A robot's control must know when its arms are outside the press, from 600 mm of sideways travel to the end at 1,325 mm. An inductive switch under the moving carriage has to see a strip of metal over that whole stretch. Take the beam's vertical side and the line of its four M5 threads as datum. The switch's body passes 4 to 32 mm out from the side and 36 to 53 mm above the threads. It looks outward, senses any metal at 8 mm, and should have a gap of 4 mm. The carriage's underside passes 53 mm above the threads, and a moving cable chain 45 mm out. Measured from the switch's parked position, the threads are 630, 860, 1,090 and 1,320 mm out. Nothing loads the strip but vibration. 300 a year.

The strip has to stand outside a switch that passes between it and the beam, so the section is a Z. The lower leg is screwed to the beam, a step leads outward well under the switch, and the upper leg stands with its inner face 36 mm out, which gives the 4 mm gap. Its outer face at 37.5 mm clears the chain by 7.5 mm.

The upper leg ends 50 mm above the threads. It covers 14 of the switch's 17 mm and stays 3 mm under the carriage. The cam is 750 mm long, from 600 to 1,350 mm, so the switch is still covered at the end of travel.

Since the switch senses any metal, I take 1.5 mm 5052 sheet, laser-cut and folded. It is light and needs no coating. The long cut edges are within reach of hands, so they are brushed before folding.

CAD program (CadQuery, mm):

```python
"""Zone cam. x out from the beam's side, z up from the cam's lower edge, 10 mm below the threads. The parked switch is at y = 20, and travels toward -y."""

import cadquery as cq


def row(first, pitch, count):
    return [first + k * pitch for k in range(count)]


CLEAR = {3: 3.4, 4: 4.5, 5: 5.5, 6: 6.6, 8: 9, 10: 11, 16: 18}  # ISO 273 medium
EDGE_BREAK = 0.25  # on cut edges that a hand meets
SWITCH_L = 28
SWITCH_GAP = 4  # between a switch and its flag, cam or dog
BEAM_W = 220
PANEL_T = 1.5
FLAG_H = 60
FLAG_Z = 350
FLAG_SCREW_Z = 360
SWITCH_X = 128
ZONE_CAM_Y, ZONE_CAM_STEP, ZONE_CAM_SCREWS = (-1330, -580), 26, row(-1300, 230, 4)  # it is seen while the arms are outside the press


def break_edges(body, t):
    """Chamfers the outline of sheet on both its sides, as brushing leaves them."""
    return (
        body.edges("(<Y or >Y) or (|Y and (<Z or >Z))")
        .filter(lambda edge: abs(edge.Length() - t) > 0.01)
        .chamfer(EDGE_BREAK)
    )


brushed = True

out = SWITCH_X + SWITCH_L / 2 + SWITCH_GAP - BEAM_W / 2
bend = 2 * PANEL_T  # outer radius of the bends; the inner one is PANEL_T

cam = (
    cq.Workplane("XZ")
    .workplane(offset=-ZONE_CAM_Y[1])
    .moveTo(out, FLAG_H)
    .lineTo(out, ZONE_CAM_STEP + PANEL_T)
    .tangentArcPoint((out - PANEL_T, ZONE_CAM_STEP), relative=False)
    .lineTo(bend, ZONE_CAM_STEP)
    .tangentArcPoint((0, ZONE_CAM_STEP - bend), relative=False)
    .lineTo(0, 0)
    .lineTo(PANEL_T, 0)
    .lineTo(PANEL_T, ZONE_CAM_STEP - bend)
    .tangentArcPoint((bend, ZONE_CAM_STEP - PANEL_T), relative=False)
    .lineTo(out - PANEL_T, ZONE_CAM_STEP - PANEL_T)
    .tangentArcPoint((out + PANEL_T, ZONE_CAM_STEP + PANEL_T), relative=False)
    .lineTo(out + PANEL_T, FLAG_H)
    .close()
    .extrude(ZONE_CAM_Y[1] - ZONE_CAM_Y[0])
)

screw_holes = (
    cq.Workplane("YZ")
    .pushPoints([(y, FLAG_SCREW_Z - FLAG_Z) for y in ZONE_CAM_SCREWS])
    .circle(CLEAR[5] / 2)
    .extrude(PANEL_T)
)
cam = cam.cut(screw_holes)

if brushed:
    cam = break_edges(cam, PANEL_T)

result = cam
```
